We need the cross wall behind the battery of a mobile robot, 50 a year. Measure from the robot's centreline, the floor's upper face and the wall's battery-side face.

- The side plates' inner faces are at ±187 mm.
- The battery, 306 wide, ends 2 mm before the wall; its top is 153 up.
- A hold-down strap lies at that height and needs M5 threads at ±20, 16 behind the face. The main fuse needs M4 threads at 54 and 106 to the left, also 16 behind.
- Two cable bundles pass in 30 mm grommets at ±168, 127 up.
- On the battery side, two 20 x 50 box sills end against the wall at ±177, 61 up. Each brings a twist of about 75 N m over bumps, about its own length.

It is dry indoors, and the wall becomes part of the painted steel frame.

The sills' twist acts in the wall's own plane, where thin sheet is stiff, so 2 mm S235 is enough and welds to the rest of the frame. It is laser-cut and bent once.

The wall spans the full 374 mm between the side plates and stands on the floor. Its top edge turns away from the battery into a 26 mm lip level with the battery's top. The lip stiffens the free edge and gives strap and fuse a seat. The sheet is too thin for threads, so the lip has holes for pressed-in nuts: two of M5 and two of M4.

Two windows of 115 x 95 take out about 0.34 kg. They end 57 mm short of the side plates, so the sills land on solid sheet. The grommet holes sit in the upper corners, with 4 mm of steel left beside them.

The part in FreeCAD (millimetres):

```python
"""Battery wall. Behind the battery; its lip carries the main fuse.

The wall is drawn with x to the robot's left and y to its rear, from the battery-side face; z counts from the ground, 49 below the floor's upper face.
The places in UNITS have x to the robot's right and y forward.
"""

import math

import FreeCAD as App
import Part
from FreeCAD import Vector

SIDES = (1, -1)  # right and left, or front and rear
CLINCH_HOLE = {4: 5.4, 5: 6.4, 6: 8.7}  # for self-clinching nuts
FRAME_T = 3
FLOOR_T = 2
FLOOR_Z = 47
SIDE_X = 190
FLOOR_TOP, SIDE_IN = FLOOR_Z + FLOOR_T, SIDE_X - FRAME_T
SIDE_TOP = 227
BATTERY, BATTERY_Y, BATTERY_PLAY, BATTERY_WALL_T = (306, 256, 150), 187, 2, 2  # 11.8 litres for 2 kWh
BATTERY_Z = FLOOR_Z + 5
BATTERY_TOP, BATTERY_BAY = BATTERY_Z + BATTERY[2], BATTERY[1] / 2 + BATTERY_PLAY
STRAP_X = 20
STRAP_HOLE = BATTERY_BAY + 16
GROMMET_X = 168
GROMMET_Z = (157, 176)
GROMMET_HOLE = 30
ROCKER_WALL_TOP = 121
BASE_T = 8
BASE_Z = SIDE_TOP + BASE_T
TRAY_T, EAR, EAR_T = 3, 10, 3
POWER_Y = -128
FRONT_SPACER = 25
POWER_Z, REAR_Z, FRONT_Z = FLOOR_TOP + TRAY_T, ROCKER_WALL_TOP + TRAY_T, FLOOR_TOP + FRONT_SPACER + TRAY_T
UNITS = {  # size, height of its seat, and (x, y, turn) of each copy
    "Servo drive": ((38, 110, 80), POWER_Z, [(105, POWER_Y, 0), (-105, POWER_Y, 0)]),
    "Lift drive": ((28, 110, 65), POWER_Z, [(-62, POWER_Y, 0)]),
    "Contactor": ((40, 42, 55), POWER_Z, [(10, POWER_Y - 34, 0), (10, POWER_Y + 34, 0)]),
    "Precharge relay": ((24, 42, 30), POWER_Z, [(-28, POWER_Y + 34, 0)]),
    "Charge relay": ((28, 42, 35), POWER_Z, [(-28, POWER_Y - 34, 0)]),
    "Power block": ((34, 110, 30), POWER_Z, [(58, POWER_Y, 0)]),
    "Main fuse": ((24, 42, 22), BATTERY_TOP, [(-80, BATTERY_Y - STRAP_HOLE, 90)]),
    "Charge fuse": ((24, 42, 22), REAR_Z, [(-39, -225, 90)]),
    "Converter 24 V": ((64, 60, 28), REAR_Z, [(-78, -290, 0)]),
    "Converter 12 V": ((64, 60, 28), REAR_Z, [(0, -290, 0)]),
    "Converter 5 V": ((44, 60, 22), REAR_Z, [(78, -290, 0)]),
    "Computer": ((98, 150, 55), FRONT_Z, [(-72, 377, 90)]),
    "Router": ((56, 74, 26), FRONT_Z, [(50, 375, 0)]),
    "Inertial sensor": ((30, 36, 14), BASE_Z, [(0, 15, 0)]),
}
XY = App.Placement()
XZ = App.Placement(Vector(0, 0, 0), App.Rotation(Vector(1, 0, 0), 90))  # its normal is -y


def barrel(d, z0, z1, points=((0, 0),), plane=XY):
    """Cylinders square to a plane, from z0 to z1 above it."""
    return [Part.makeCylinder(d / 2, z1 - z0, Vector(x, y, z0)).transformed(plane.toMatrix()) for x, y in points]


def folded(t, bottom, top, lip):
    """The section of a sheet with a lip at its top, bent to an inside radius of t."""
    y, z = 2 * t, top - 2 * t  # centre of the bend
    k = math.sqrt(0.5)
    a, b, c = Vector(0, 0, bottom), Vector(0, 0, z), Vector(0, y, top)
    d, e = Vector(0, lip, top), Vector(0, lip, top - t)
    f, g, h = Vector(0, y, top - t), Vector(0, t, z), Vector(0, t, bottom)
    outer = Part.Arc(b, Vector(0, y - 2 * t * k, z + 2 * t * k), c)
    inner = Part.Arc(f, Vector(0, y - t * k, z + t * k), g)
    line = Part.LineSegment
    curves = [line(a, b), outer, line(c, d), line(d, e), line(e, f), inner, line(g, h), line(h, a)]
    return Part.Face(Part.Wire([curve.toShape() for curve in curves]))


def slab(w, h, r, z0, z1, points=((0, 0),), plane=XY):
    """Rounded rectangles on a plane, from z0 to z1 above it."""
    slabs = []
    for x, y in points:
        box = Part.makeBox(w, h, z1 - z0, Vector(x - w / 2, y - h / 2, z0))
        corners = [e for e in box.Edges if abs(e.Curve.Direction.z) > 0.5]
        slabs.append(box.makeFillet(r, corners).transformed(plane.toMatrix()))
    return slabs


def unit_places(name):
    _, z, copies = UNITS[name]
    return [App.Placement(Vector(x, y, z), App.Rotation(Vector(0, 0, 1), turn)) for x, y, turn in copies]


def ear_holes(size):
    return [(0, v * (size[1] + EAR) / 2) for v in SIDES]


def unit_screws(z):
    """The screw places of all units that sit at this height."""
    return [place.multVec(Vector(x, y, EAR_T)) for name, (size, seat, _) in UNITS.items() if seat == z for place in unit_places(name) for x, y in ear_holes(size)]


def cross_wall(t, top, lip):
    """A wall between the side plates; its face lies at y = 0, its lip points to +y."""
    section = folded(t, FLOOR_TOP, top, lip)
    return section.translated(Vector(-SIDE_IN, 0, 0)).extrude(Vector(2 * SIDE_IN, 0, 0))


def battery_wall(grommet_z):
    t = BATTERY_WALL_T
    cuts = slab(115, 95, 12, -t, 0, [(-72, 118), (72, 118)], XZ)
    cuts += barrel(GROMMET_HOLE, -t, 0, [(s * GROMMET_X, grommet_z) for s in SIDES], XZ)
    cuts += barrel(CLINCH_HOLE[5], BATTERY_TOP - t, BATTERY_TOP, [(s * STRAP_X, STRAP_HOLE - BATTERY_BAY) for s in SIDES])
    return cross_wall(t, BATTERY_TOP, 26).cut(cuts)


wall = battery_wall(GROMMET_Z[1])
wall = wall.cut(barrel(CLINCH_HOLE[4], BATTERY_TOP - BATTERY_WALL_T, BATTERY_TOP, [(-p.x, STRAP_HOLE - BATTERY_BAY) for p in unit_screws(BATTERY_TOP)]))

result = wall.removeSplitter()
Part.show(result)
```
